All the windows of a toy's cab, which also carry its roof. Coordinates in mm: x across, y back, z up, from the ground midway between the axles.

- Stands on a floor at z 26 and on wheel humps at z 34.5, which begin on a slope from (y 5.5, z 22) to (y 11.5, z 34.5), where the corner is rounded to a radius of 11.
- Slots of 5.2 × 1.3 for fixing: in the chassis at (0, −0.3), from z 24.5 down, 1.3 thick; in the humps at (±15.2, 23.7), along the cab's sides, 1.3 thick.
- Pillars outside, leaning in 2.5°: their inner faces at z 26 have corners at (±15.0, 0.0), (±17.4, 20.5), (±12.9, 35.7).
- Roof: rests at z 59.5 on two ribs, 18 long across the cab, at y 7.3 and 26. From each a 2.6 post points down at x 0.
- 50 N on the roof, perhaps all on one rib.
- Clear, and safe if dropped.
- 60,000 a year.

Separate panes would need a frame strong enough for the roof. A single hood in clear polycarbonate is windows and structure at once, and doesn't splinter in a fall.

It follows the pillars 0.2 mm inside them, with 1.2 mm walls. The 2.5° lean serves as draft, so the hood comes off a plain core. Its foot is cut to fit the floor and the humps.

The ceiling is 1.6 mm thick, as it takes the roof's load. With 50 N on one rib, each rib end puts 25 N about 4 mm from the wall: 100 N mm. A strip 10 mm wide, less the 2.8 mm hole for the roof's post, sees 33 MPa, a little over half the material's yield of about 60 MPa. Two 2.8 mm holes let the roof's posts through.

Three tabs, 5 × 1.1 mm, reach down through the slots. The front one passes a 1.5 mm gap and the chassis' wall, and the side ones the humps. All are heat-staked below, out of sight.

The model, in OpenSCAD:

```openscad
// Glazing.

$fn = 96;

WALL = 1.3;
POST_D = 2.6;
PLAY = 0.2;
DECK = 22;
CHASSIS_TOP = 24.5;
FLOOR = 26;
ARCH_TOP = 34.5;
EAVE = 59.5;
CAB = [[0, -1.2], [14.8, 0.2], [17.2, 20.5], [12.7, 35.5], [0, 36.8]];
CAB_R = 60;
CAB_LEAN = 2.5;
GLASS_T = 1.2;
CAB_SEAT = [[5.5, DECK], [11.5, ARCH_TOP], [45, ARCH_TOP], [45, DECK]];
SEAT_R = 11;
TAB_W = 5;
TAB_T = 1.1;
CEILING_T = 1.6;
FRONT_TAB = [0, -0.3, FLOOR];
SIDE_TABS = [for (s = [-1, 1]) [s * 15.2, 23.7, ARCH_TOP, -s * 73.3]];
ROOF_POSTS = [7.3, 26];

staked = true;
eps = 0.01;

function unit(v) = v / norm(v);

// The arc that rounds a corner between its two neighbours.
function fillet(before, corner, after, r) =
    let (
        u = unit(before - corner),
        v = unit(after - corner),
        half_angle = acos(u * v) / 2,
        inward = unit(u + v),
        centre = corner + inward * r / sin(half_angle),
        middle = atan2(-inward.y, -inward.x),
        sweep = sign(cross(v, u)) * (90 - half_angle),
        steps = $fn / 4
    )
    [for (i = [0 : steps])
        let (a = middle + sweep * (2 * i / steps - 1))
        centre + r * [cos(a), sin(a)]];

// The symmetric outline of a half that begins and ends at x = 0.
function whole(half) =
    let (
        last = len(half) - 1,
        right = [for (i = [1 : last - 1]) half[i]],
        left = [for (i = [last - 1 : -1 : 1]) [-half[i].x, half[i].y]]
    )
    concat(
        fillet(left[last - 2], half[0], right[0], CAB_R),
        right,
        fillet(right[last - 2], half[last], left[0], CAB_R),
        left
    );

plan = whole(CAB);

// The leaning cab between two heights, with its walls moved in by inset.
module cab(bottom, top, inset = 0) {
    module slice(z)
        offset(delta = -inset - (z - FLOOR) * tan(CAB_LEAN))
            polygon(plan);

    slab = 0.001;
    hull() {
        translate([0, 0, bottom])
            linear_extrude(slab) slice(bottom);
        translate([0, 0, top - slab])
            linear_extrude(slab) slice(top);
    }
}

module seat() {
    translate([-20, 0, 0])
        rotate([90, 0, 90])
            linear_extrude(40)
                polygon(concat(
                    [CAB_SEAT[0]],
                    fillet(CAB_SEAT[0], CAB_SEAT[1], CAB_SEAT[2], SEAT_R),
                    [CAB_SEAT[2], CAB_SEAT[3]]
                ));
}

// A tab under the glazing, with its staked head below the grip.
module tab(place, angle, grip) {
    bottom = -grip - (staked ? eps : 1.6);
    translate(place)
        rotate(angle) {
            translate([-TAB_W / 2, -TAB_T / 2, bottom])
                cube([TAB_W, TAB_T, eps - bottom]);
            if (staked)
                translate([-(TAB_W + 1) / 2, -(TAB_T + 1) / 2, -grip - 0.7])
                    cube([TAB_W + 1, TAB_T + 1, 0.7]);
        }
}

module posts() {
    for (y = ROOF_POSTS)
        translate([0, y, EAVE - CEILING_T - eps])
            cylinder(d = POST_D + PLAY, h = CEILING_T + 2 * eps);
}

module glazing() {
    difference() {
        cab(FLOOR, EAVE);
        cab(FLOOR - eps, EAVE - CEILING_T, GLASS_T);
        seat();
        posts();
    }

    // Three tabs that are staked under the chassis and the mudguards
    tab(FRONT_TAB, 0, FLOOR - CHASSIS_TOP + WALL);
    for (t = SIDE_TABS)
        tab([t[0], t[1], t[2]], t[3], WALL);
}

glazing();
```
